The lifting arm of a palletizing robot runs on two upright profile rails. This part joins the arm's head to the upper guide blocks and the safety clamps.

- Datum: the arm's centre line, and the height of the lower pair of blocks.
- Rails at ±210 mm. Blocks, 86 mm wide and 140 mm high, at heights 0 and 495. Clamps, 86 mm wide and 170 mm high, at 255.
- Each block or clamp has four M10 threads, 18 mm deep, on a 60 mm square.
- A further pair of blocks sits lower on the arm, and all must lie in one plane after welding.
- The arm's head is a welded box 250 mm wide on the other side.
- On the blocks' side the arm's tail, a tube 250 mm wide and 100 mm deep, is welded to the plate's middle, up to height 610.
- Loads: up to about 6 kN pull on each upper block, while the robot accelerates; 12 kN along the rail at each clamp.
- Three cables, up to 12 mm thick, with 16 mm grommets cross at −105 to −73 mm, heights 581 and 595.
- Twelve are needed a year.

The plate bridges from a 250 mm head to rails 420 mm apart, so each block hangs 85 mm outside the head's wall. With 6 kN there, 18 mm of S355 over a block's 140 mm height sees about 67 MPa. The plate is 20 mm thick, so 2 mm may be milled off.

It is laser-cut, 540 mm wide and 945 mm high, and narrows to 270 mm below the lowest blocks, where it only meets the head and the tail.

Welding warps it, so the seats are milled after the arm is complete, in one plane with the lower blocks' seats. The left seat ends in a shoulder that the blocks lie against. The right one leaves 1 mm, so those blocks find their own place on the rail.

There are 24 holes of 11 mm. An M10 x 35 screw through 18 mm enters 17 mm of the 18 mm thread. The cables pass through a slot of 60 x 38 mm.

The model, in build123d:

```python
"""Slide plate, seen from the arm's head: x from the arm's centre line, y up from the hall's floor with the arm raised.

The lower pair of blocks (runners) is at y = 6280; the blocks' side is z = 0.
"""

from build123d import *

Z = Vector(0, 0, 1)


def grid(xs, ys):
    return [(x, y) for x in xs for y in ys]


def both(value):
    return (-value, value)


def mirrored(half):
    """A whole outline from its right half."""
    return half + [(-x, y) for x, y in reversed(half)]


CLEAR = {3: 3.4, 4: 4.5, 5: 5.5, 6: 6.6, 8: 9, 10: 11, 12: 13.5, 16: 17.5, 20: 22}  # ISO 273, medium
GUIDE_X = 210
SEAT_CUT = 2  # what is milled off for the seats of runners and clamps
RUNNER_W = 86
RUNNER_SCREWS = grid(both(30), both(30))
ARM_LANES = {"C": -105, "control": -89, "air": -73}
LIFT_CABLE_Z = 6875
LIFT_LANES = ARM_LANES | {"clamp": -120}
ARM = 250
SLIDE_W, SLIDE_T, SLIDE_TOP, SLIDE_KNEE, SLIDE_Z = 540, 20, 6905, 6170, 5960
RUNNER_Z = (6280, 6775)
CLAMP_Z = 6535


def drill(points, d, on=Plane.XY, depth=None):
    """Holes square to a plane: right through, or depth deep."""
    with Locations(on), Locations(*points):
        Hole(d / 2, depth)


def face_of(points):
    return Face(Wire.make_polygon([Vector(*p) for p in points]))


def plate(outline, thickness):
    """A plate on the XY plane, from its corner points or from a sketch."""
    extrude(face_of(outline) if isinstance(outline, list) else outline, amount=thickness, dir=Z)


def block(xs, ys, zs, mode=Mode.ADD):
    with Locations((xs[0], ys[0], zs[0])):
        Box(xs[1] - xs[0], ys[1] - ys[0], zs[1] - zs[0], align=Align.MIN, mode=mode)


def slots(points, length, width, angle=0):
    with BuildSketch() as sketch:
        with Locations(*points):
            SlotOverall(length, width, angle)
    return sketch.sketch


def pierce(sketch, depth, on=Plane.XY):
    extrude(on * sketch, amount=depth, dir=on.z_dir, mode=Mode.SUBTRACT)


def runner_screws(heights):
    return [(x + u, z + v) for x in both(GUIDE_X) for z in heights for u, v in RUNNER_SCREWS]


RUNNER_SEATS = (RUNNER_W / 2 - GUIDE_X, GUIDE_X - RUNNER_W / 2 - 1)  # the left runners lie against their shoulder, the right ones find their place


def runner_seats(ys):
    """Milled into the plate's underside after the arm is welded, all in one plane."""
    block((-SLIDE_W / 2, RUNNER_SEATS[0]), ys, (0, SEAT_CUT), Mode.SUBTRACT)
    block((RUNNER_SEATS[1], SLIDE_W / 2), ys, (0, SEAT_CUT), Mode.SUBTRACT)


with BuildPart() as slide:
    plate(mirrored([(ARM / 2 + 10, SLIDE_Z), (SLIDE_W / 2, SLIDE_KNEE), (SLIDE_W / 2, SLIDE_TOP)]), SLIDE_T)
    runner_seats((SLIDE_Z, SLIDE_TOP))
    drill(runner_screws((*RUNNER_Z, CLAMP_Z)), CLEAR[10])
    pierce(slots([(LIFT_LANES["control"], LIFT_CABLE_Z - 7)], 60, 38), SLIDE_T)  # cable way

result = slide.part
```
